At the back of a self-docking robot, one insulating piece must carry two charging contacts and two infrared receivers. Dimensions run from its centre, y up.

- Contacts: metal strips 80 x 12 x 3 mm with round ends, lying level at y = 17 and y = −1. Each has M4 studs at x = ±24 pointing inward. They must stand at least 1 mm proud and not turn.
- Receivers: 8 mm barrels, 14 mm long, at (±10, −18), each with a 3 mm nut behind.
- Rear panel: 1.2 mm steel with a window 80 x 52 mm, and M4 threads at (±50, ±24).
- Free panel area: 45 mm up, 40 mm down, 130 mm to each side.

The charger gives 29.2 V and 4.5 A. Drinks may run down the panel. Nothing but the contacts and receivers' heads may catch the dock. 300 a year.

The piece must insulate, stay flat and shrug off drinks. I mill it from acetal plate, which takes up little water and needs no mould at this number.

It is 116 x 66 x 8 mm, so it overlaps the window by 18 mm at the sides and 7 mm above and below. Eight millimetres leaves 6 mm of each receiver's barrel behind, enough for its 3 mm nut.

Two round-ended pockets, 1.5 mm deep with 0.3 mm play all round, stop the strips turning and leave them 1.5 mm proud. Between the pockets stands 5.4 mm of plastic, ample at 29.2 V. The studs pass 4.5 mm holes and the receivers 8.2 mm holes. Four countersinks at (±50, ±24) sink the M4 heads, so they can't catch the dock. The pockets, holes and countersinks are cut from the front; then the back is faced.

CAD program (OpenSCAD, mm):

```openscad
// Contact block. Bedded on the panel in silicone, which is not drawn

$fn = 96;
eps = 0.01;

CLEAR_4 = 4.5;
SUNK_4 = 8.96;  // ISO 10642 heads
BLOCK = [116, 66, 8];
BLOCK_R = 5;
BLOCK_SCREWS = [for (x = [-50, 50], y = [-24, 24]) [x, y]];
STRIP = [80, 12];
STRIP_ROWS = [17, -1];
STRIP_STUD = 24;
STRIP_SUNK = 1.5;
STRIP_PLAY = 0.3;
STRIP_STUDS = [for (y = STRIP_ROWS, x = [-STRIP_STUD, STRIP_STUD]) [x, y]];
DOCK_EYES = [[-10, -18], [10, -18]];
DOCK_EYE_HOLE = 8.2;

// Round holes through whatever lies within depth of the XY plane.
module holes(d, points, depth = 60) {
    for (p = points)
        translate(p)
            cylinder(d = d, h = 2 * depth, center = true);
}

module rounded_rectangle(size, r) {
    offset(r = r)
        square([size[0] - 2 * r, size[1] - 2 * r], center = true);
}

module slot(length, width) {
    hull()
        for (side = [-1, 1])
            translate([side * (length - width) / 2, 0])
                circle(d = width);
}

// 90 degree countersink, its rim d wide at z = 0
module countersink(d) {
    translate([0, 0, -d / 2])
        cylinder(r1 = 0, r2 = d / 2 + eps, h = d / 2 + eps);
}

module block() {
    difference() {
        linear_extrude(BLOCK[2])
            rounded_rectangle(BLOCK, BLOCK_R);

        for (y = STRIP_ROWS)
            translate([0, y, BLOCK[2] - STRIP_SUNK])
                linear_extrude(STRIP_SUNK + eps)
                    slot(STRIP[0] + 2 * STRIP_PLAY, STRIP[1] + 2 * STRIP_PLAY);

        holes(CLEAR_4, STRIP_STUDS);
        holes(DOCK_EYE_HOLE, DOCK_EYES);

        holes(CLEAR_4, BLOCK_SCREWS);
        for (p = BLOCK_SCREWS)
            translate([p[0], p[1], BLOCK[2]])
                countersink(SUNK_4);
    }
}

block();
```
